A covered linear module lies on its side, and its carriage shows only as two wings, one above and one below the cover. A bridge from wing to wing must carry a vertical column in front. 200 are needed a year, and another 200 bridges, 100 mm long, go over an equal module.

Datum: the carriage's centre; heights go outward from the module's back.
- Wings: outer faces at height 43, each 76 mm long and reaching 58 mm from centre. M5 screws enter from behind at ±28 mm along and ±52.5 mm across, with a 4 mm dowel midway on each wing.
- Cover: 92 mm wide up to height 76, from where both edges slope in to a flat 42 mm wide at height 88.
- Column: its back lies at height 98, with M5 threads at ±28.5 along and ±32 across.
- A cable bracket needs two M4 threads in the right end face, 52.5 mm above centre, at heights 62 and 84.
- Load: 104 N down and 30 N m tilting forward.

Both bridges have to clear the same cover, so one section can serve them. Together they use 35 m a year, and an extrusion saves milling each one hollow from a block. I take 6063 and saw this piece to 76 mm, the length of the wings.

The section is a U with 10.5 mm legs and an 8 mm web. It clears the cover by 1.5 mm at the sides and 2 mm in front, with 6 mm chamfers in the inner corners. The legs are thick enough for M5 threads and dowels in their feet and for the bracket's M4 threads in one end.

The column's screws are countersunk from inside, where the cover's slope would clear a 5 mm high cap head by only 0.2 mm. The tilt loads the legs with 30 / 0.105 = 286 N. On a 20.5 mm lever, that stresses the web between its countersinks to about 10 MPa.

The part in FreeCAD (millimetres):

```python
"""X saddle."""

import FreeCAD as App
import Part
from FreeCAD import Vector

DOWN = Vector(0, 0, -1)
RIGHT = Vector(1, 0, 0)
BOTH = (-1, 1)
PITCH = {3: 0.5, 4: 0.7, 5: 0.8, 6: 1.0, 10: 1.5}
CLEAR = {3: 3.4, 4: 4.5, 5: 5.5, 6: 6.6, 10: 11}
SINK = 2.24  # countersunk head over thread diameter, ISO 10642
DOWEL_L = 12
DOWEL_TIGHT = 3.98
BLOCK_H = 28
BODY_FLOOR = 7
CARRIAGE_Z = BODY_FLOOR + BLOCK_H
CARRIAGE_T = 8
CARRIAGE_W = 116
CARRIAGE_TOP = CARRIAGE_Z + CARRIAGE_T
WING_L, WING_Y = 76, 52.5
WING_SCREWS = [(a * 28, b * WING_Y) for a in BOTH for b in BOTH]
WING_DOWELS = [(0, s * WING_Y) for s in BOTH]
SADDLE_TOP, SADDLE_WEB, SADDLE_LEG = 98, 8, 10.5
X_SADDLE_SCREWS = [(a * 28.5, b * 32) for a in BOTH for b in BOTH]
LOOP_SCREW_HS = (62, 84)


def on_z(z, points):
    return [Vector(x, y, z) for x, y in points]


def drilled(shape, points, out, d, depth):
    return shape.cut([Part.makeCylinder(d / 2, depth, p, -out) for p in points])


def coned(shape, points, out, wide, narrow):
    return shape.cut([Part.makeCone(wide / 2, narrow / 2, (wide - narrow) / 2, p, -out) for p in points])


def tapped(shape, points, out, m, depth):
    """Blind threads; the core hole goes three pitches deeper."""
    shape = drilled(shape, points, out, m, depth)
    return drilled(shape, points, out, m - PITCH[m], depth + 3 * PITCH[m])


def countersunk(shape, points, out, m, depth):
    shape = drilled(shape, points, out, CLEAR[m], depth)
    return coned(shape, points, out, SINK * m, CLEAR[m])


def mirrored(half):
    """A whole outline from its right half."""
    return half + [(-a, b) for a, b in reversed(half)]


SADDLE_INNER = CARRIAGE_W / 2 - SADDLE_LEG
SADDLE_OUTLINE = mirrored([(SADDLE_INNER - 6, SADDLE_TOP - SADDLE_WEB), (SADDLE_INNER, SADDLE_TOP - SADDLE_WEB - 6), (SADDLE_INNER, CARRIAGE_TOP),
                           (CARRIAGE_W / 2, CARRIAGE_TOP), (CARRIAGE_W / 2, SADDLE_TOP)])
length = WING_L
screws = X_SADDLE_SCREWS
m = 5
loop_screws = LOOP_SCREW_HS

outline = [Vector(-length / 2, y, z) for y, z in SADDLE_OUTLINE]
bridge = Part.Face(Part.makePolygon(outline + outline[:1])).extrude(Vector(length, 0, 0))
bridge = tapped(bridge, on_z(CARRIAGE_TOP, WING_SCREWS), DOWN, 5, 11)
bridge = drilled(bridge, on_z(CARRIAGE_TOP, WING_DOWELS), DOWN, DOWEL_TIGHT, DOWEL_L / 2 + 2)
bridge = countersunk(bridge, on_z(SADDLE_TOP - SADDLE_WEB, screws), DOWN, m, SADDLE_WEB)
bridge = tapped(bridge, [Vector(length / 2, WING_Y, z) for z in loop_screws], RIGHT, 4, 9)

result = bridge.removeSplitter()
Part.show(result)
```
